Design the bracket that holds a fat trough on a vertical wall of 4 mm stainless steel 304, to which it is welded. The trough, 58 mm wide, passes through the wall and falls away from it at 6°; its underside lies on the bracket. An M5 stud with a 6.5 mm collar points down from the trough, 26 mm from the wall along the slope, and takes a wing nut 25 mm across. Wiper blades on the trough's far end press it down there, so the stud pulls the bracket up with as much as 30 N. The trough must adjust 3 mm toward the wall, and come off away from the wall with the nut only slackened. It is handled with greasy fingers at each wash-out; 1,500 a year.

Slackening a nut without removing it calls for an open slot. The shelf is 40 wide and reaches 36 mm from the wall, with a 7 mm slot from its free edge inward. That passes the stud's 6.5 mm collar, and its end lets the stud move 3 mm past its normal place toward the wall.

The part is an angle of 2.5 mm 304, laser cut, folded once and tumbled so that its edges are safe for fingers. The bend closes to 84°, so the leg, 21.4 mm long from the outer corner, lies flat on the vertical wall while the shelf takes the trough's 6° fall.

At the bend, 30 N × 24 mm on a section of 40 × 2.5²/6 = 42 mm³ gives 17 MPa. The wing nut turns under the shelf about 9 mm clear of the leg, or 6 mm at the end of the adjustment.

The part in FreeCAD (millimetres):

```python
"""Trough shelf. Its open slot takes the trough's stud, so that the wing nut need only be slackened.

Drawn with the shelf level, so that the wall leans by the trough's fall; the origin is where the shelf's top meets the wall.
"""

import FreeCAD as App
import Part
from FreeCAD import Vector
from math import cos, radians, sin, tan

HEAVY = 2.5
TROUGH_FALL = 6
SHELF_L = 36
SHELF_W = 40
SHELF_LEG = 20
SHELF_STUD = 26
SHELF_SLOT = 7
SHELF_ADJUST = 3

fall = radians(TROUGH_FALL)

# Middle of the sheet at the corner and at the foot of the leg
corner_x, corner_z = -tan(radians(45) + fall / 2) * HEAVY / 2, -HEAVY / 2
foot_x, foot_z = corner_x - sin(fall) * SHELF_LEG, corner_z - cos(fall) * SHELF_LEG
half_x, half_z = cos(fall) * HEAVY / 2, -sin(fall) * HEAVY / 2


def edges_at(shape, point):
    """Edges whose middle lies at the point."""
    return [e for e in shape.Edges if e.CenterOfMass.distanceToPoint(point) < 1e-4]


# Bent sheet, with an inside radius of one thickness
profile = [
    (-SHELF_L, 0),
    (0, 0),
    (foot_x + half_x, foot_z + half_z),
    (foot_x - half_x, foot_z - half_z),
    (2 * corner_x, 2 * corner_z),
    (-SHELF_L, -HEAVY),
]
points = [Vector(x, -SHELF_W / 2, z) for x, z in profile]
part = Part.Face(Part.makePolygon(points + points[:1])).extrude(Vector(0, SHELF_W, 0))
part = part.makeFillet(HEAVY, edges_at(part, Vector(2 * corner_x, 0, 2 * corner_z)))
part = part.makeFillet(2 * HEAVY, edges_at(part, Vector(0, 0, 0)))

# Open slot for the stud
slot_r = SHELF_SLOT / 2
slot_x = SHELF_ADJUST - SHELF_STUD
a = Vector(-SHELF_L, -slot_r, 0)
b = Vector(slot_x, -slot_r, 0)
c = Vector(slot_x, slot_r, 0)
d = Vector(-SHELF_L, slot_r, 0)
outline = Part.Wire([
    Part.LineSegment(a, b).toShape(),
    Part.Arc(b, Vector(slot_x + slot_r, 0, 0), c).toShape(),
    Part.LineSegment(c, d).toShape(),
    Part.LineSegment(d, a).toShape(),
])
slot = Part.Face(outline).extrude(Vector(0, 0, -HEAVY))

result = part.cut(slot)
Part.show(result)
```
